Closes the tube chamber of a centrifuge rotor that spins at 20,500 rpm, and keeps a spill inside. Heights are from the top of the rotor's rim, where the lid must land.

- Rim: aluminium, 130 mm outside and 117 mm inside, flat between 118 and 129 mm. The rim centres the lid.
- Seal on the rim: O-ring 117 × 2.5 mm, which must stay in the lid when it is lifted.
- Tube caps: highest corner at 50.5 mm radius, +2.5 mm; they slope down inward at 34°.
- Middle: a 12 mm stud passes through. Its 18 mm thrust washer presses at +7 mm with 1.1 kN.
- From below, a removable 25.3 mm plug with its own O-ring seats at +4 mm.
- A lid at 4 °C must fit a rotor at 30 °C.
- Detergent, ethanol, steam at 121 °C.
- 600 a year; chamber 260 mm across.

Spinning alone loads a 138 mm aluminium disc with a centre hole to 0.825 × 2,810 × 4.61 × 10⁶ × 0.069² = 51 MPa. 7075-T6 bears this with ample reserve for the clamp. The lid is turned from bar, its seal groove milled, and then anodised.

A 3 mm deep skirt of 130.24 mm bore centres it. After coating and tolerances at least 0.09 mm of play remains, and a 26 °C difference takes 0.08 mm.

The underside rises 3.5 mm at 51 mm radius in a 10 mm curve, which clears the caps by about 0.9 mm. From there it slopes down at 14° toward the middle, so the lid thickens from 3.5 to 10 mm round the plug's pocket. Above the pocket, 3 mm is left under the thrust washer.

The groove is 3.1 mm wide and 2 mm deep, for about 19% of squeeze. Its inner wall stretches the O-ring by 3%, which holds it in the lifted lid. The plug's pocket is bored to 25.5 mm before anodising, with a tapered lead-in. Anodising narrows the pocket by 0.04 mm and thickens the plug by as much, which leaves 0.12 mm of play. A 25.4 mm pocket would leave 0.02 mm, and tolerances can take that and jam the plug. The wider pocket still squeezes the plug's O-ring by about 18%.

The model, in OpenSCAD:

```openscad
// Lid.

$fn = 360;

RIM_R = 65;
SPIGOT_D = 23;
RIM_RING = 117;
GROOVE_W = 3.1;
GROOVE_H = 2;
STRETCH = 1.03;  // the groove's inner wall stretches the O-ring so much, which keeps it in the lifted lid
JOINT_STEP = 1.2;
RIM_GROOVE_R = STRETCH * RIM_RING / 2;
EDGE = 0.4;
LID_R = 69;
LID_T = 7;
SKIRT = 3;
LID_CHAMFER = 1;
LID_BORE = 12.2;
SKIRT_PLAY = 0.12;  // the skirt centres the lid within about 0.11 once both are anodised, and a cold lid fits a warm body
// the underside rises over the tubes, and clears 29 x 111 with the cap
VAULT_R = 51;
VAULT_H = 3.5;
VAULT_ROUND = 10;
LID_CONE = 14;
SEAT_EASE = 0.1;  // leaves the plug 0.12 of play once both are anodised
SEAT_D = SPIGOT_D + 2 * JOINT_STEP + SEAT_EASE;
SEAT_TOP = 4;
SEAT_LEAD = 1;

ARC_STEPS = 24;
eps = 0.01;


module lid_section() {
    skirt = RIM_R + SKIRT_PLAY;
    middle = VAULT_H - VAULT_ROUND;
    vault = [VAULT_R - VAULT_ROUND * sin(LID_CONE), middle + VAULT_ROUND * cos(LID_CONE)];
    land = [VAULT_R + sqrt(pow(VAULT_ROUND, 2) - pow(middle, 2)), 0];
    boss = [vault[0] - (vault[1] + SKIRT) / tan(LID_CONE), -SKIRT];
    from = 90 + LID_CONE;
    to = atan2(-middle, land[0] - VAULT_R);

    polygon(concat(
        [for (i = [0 : ARC_STEPS - 1])
            let (a = from + (to - from) * i / ARC_STEPS)
            [VAULT_R + VAULT_ROUND * cos(a), middle + VAULT_ROUND * sin(a)]],
        [
            land,
            [skirt, 0],
            [skirt, EDGE - SKIRT],
            [skirt + EDGE, -SKIRT],
            [LID_R - LID_CHAMFER, -SKIRT],
            [LID_R, LID_CHAMFER - SKIRT],
            [LID_R, LID_T - LID_CHAMFER],
            [LID_R - LID_CHAMFER, LID_T],
            [LID_BORE / 2, LID_T],
            [LID_BORE / 2, SEAT_TOP],
            [SEAT_D / 2, SEAT_TOP],
            [SEAT_D / 2, SEAT_LEAD - SKIRT],
            [SEAT_D / 2 + EDGE, -SKIRT],
            boss
        ]
    ));
}


rotate_extrude()
    difference() {
        lid_section();
        translate([RIM_GROOVE_R, -eps])
            square([GROOVE_W, GROOVE_H + eps]);
    }
```
